A toy robot walks on links that turn on M4 screws. One piece should serve in two roles, eight per robot, 24,000 a year.

Role A, the leg:
- upper pivot 24 mm from the knee pivot;
- foot centre 40 mm from the knee, its direction turned 45° from the line upper pivot to knee;
- when a child holds the foot, up to 88 N acts across the upper pivot.

Role B, the rocker:
- knee pivot at one end, hip pivot 32 mm from it;
- foot centre 25 mm beyond the hip on the same line and 17 mm to one side;
- with this foot held, up to 88 N acts across the knee pivot.

Both roles occur left and right. Neighbouring links lie in layers 3.4 mm apart, with a 0.8 mm nylon washer between. Floors are hard, and edges are within children's reach. Spare holes should follow the kit's 8 mm pitch.

Both roles fit one cranked strip: arms of 24 and 40 mm from a 45° bend, with holes every 8 mm. As a leg, its knee is the hole at the bend. As a rocker, the knee is the long arm's end hole, the hip is four pitches along, and the short arm ends in the foot: 8 + 24 cos 45° = 25 mm on and 17 mm aside. Being flat, it turns over for the other side.

The layers leave 2.6 mm, so the strip is 2.5 mm thick. It is 8.4 wide with 4.2 mm holes. At the rocker's hip hole 88 N × 32 mm gives 2.8 N m on 25.7 mm³, or 110 MPa, against a yield near 190 MPa for 5052-H32.

At 24,000 a year I pierce and blank it from strip, then tumble and anodise it. The ends are full rounds, so the foot rolls on the floor as the strip tilts, and the inside of the bend has a 2 mm radius.

The part in CadQuery (millimetres):

```python
"""Leg."""

from math import cos, radians, sin
import cadquery as cq

GRID = 8
HOLE = 4.2  # clears M4 screws
MARGIN = 4.2  # from the last hole to the edge
STRIP = 2.5
STRIP_BEND = 45
LEG_SHORT = 3 * GRID
LEG_LONG = 5 * GRID


def polar(length, angle):
    return (length * cos(radians(angle)), length * sin(radians(angle)))


def arm(length, angle):
    return (
        cq.Workplane("XY")
        .center(*polar(length / 2, angle))
        .slot2D(length + 2 * MARGIN, 2 * MARGIN, angle)
        .extrude(STRIP / 2, both=True)
    )


back = LEG_SHORT
ahead = LEG_LONG

holes = [polar(k, 180) for k in range(0, back + 1, GRID)]
holes += [polar(k, -STRIP_BEND) for k in range(GRID, ahead + 1, GRID)]

strip = (
    arm(back, 180)
    .union(arm(ahead, -STRIP_BEND))
    .edges("|Z")
    .edges(cq.selectors.NearestToPointSelector((*polar(MARGIN, -90 - STRIP_BEND / 2), 0)))
    .fillet(2)
    .cut(cq.Workplane("XY").pushPoints(holes).circle(HOLE / 2).extrude(STRIP, both=True))
)

result = strip
```
